The heating head of our bench-top furnace stands above an open loading space. Two posts at its sides and a column behind carry it. This note is for the posts: two per furnace, 800 a year, both alike.

Each post stands upright between the deck, 10 mm thick, and the head's floor plate, 8 mm thick. The faces are 207 mm apart, and the column has the same length; the head must sit level, since the lift closes against it. Both plates have a Ø6.6 through hole on the post's axis, reached from below the deck and from above the floor plate. The post has to cover those holes.

The worst load is about 220 N along one post, with 10 kg standing on a front corner of the head. The floor plate's edge is 9.9 mm outside the post's axis, and the post shouldn't stick out past it.

Posts are in full view, beside a hot table and in fine plaster dust that gets wiped off.

A round bar does this job: Ø16 x 207, in 303 stainless. It stays clean without a coating that wiping could wear, and it taps easily. Bright bar is cut to length, faced and tapped at both ends, then polished because it shows.

Both posts are held to the column's 207 mm, so that the head stands level over the lift.

Each end has an M6 thread, 15 mm deep. An M6 x 20 screw reaches 10 mm into it through the deck and 12 mm through the floor plate, so one screw length serves both ends.

Strength doesn't set the diameter: at the threaded end 220/(201 − 28) = 1.3 MPa. Ø16 gives a bearing ring 4.3 mm wide round each Ø6.6 hole, which it hides, and stays 1.9 mm inside the floor plate's edge. The ends are chamfered 0.4 mm, so that no burr keeps them off their seats.

CAD program (FreeCAD, mm):

```python
"""Post."""

import FreeCAD as App
import Part
from FreeCAD import Vector

UP = Vector(0, 0, 1)
DOWN = Vector(0, 0, -1)
PITCH = {3: 0.5, 4: 0.7, 5: 0.8, 6: 1.0}
END_THREAD = 15
BREAK = 0.4
DECK_TOP = 225
HEAD_Z = 429
SEAT_T = 3
HEAD_FLOOR_Z = HEAD_Z + SEAT_T
POST_D = 16
POST_L = HEAD_FLOOR_Z - DECK_TOP


def holes(shape, places, along, d, depth):
    return shape.cut([Part.makeCylinder(d / 2, depth, place, along) for place in places])


def blind_threads(shape, places, along, size, depth):
    shape = holes(shape, places, along, size, depth)
    return holes(shape, places, along, size - PITCH[size], depth + 2 * PITCH[size])


def disc(d, z0, z1):
    return Part.makeCylinder(d / 2, z1 - z0, Vector(0, 0, z0))


def rims(shape, d, *heights):
    """The round edges of diameter d at these heights."""
    return [e for e in shape.Edges if isinstance(e.Curve, Part.Circle)
            and abs(e.Curve.Radius - d / 2) < 0.001
            and any(abs(e.Curve.Center.z - z) < 0.001 for z in heights)]


d = POST_D
length = POST_L
size = 6

bar = disc(d, 0, length)
bar = bar.makeChamfer(BREAK, rims(bar, d, 0, length))
bar = blind_threads(bar, [Vector(0, 0, 0)], UP, size, END_THREAD)
bar = blind_threads(bar, [Vector(0, 0, length)], DOWN, size, END_THREAD)

result = bar
Part.show(result)
```
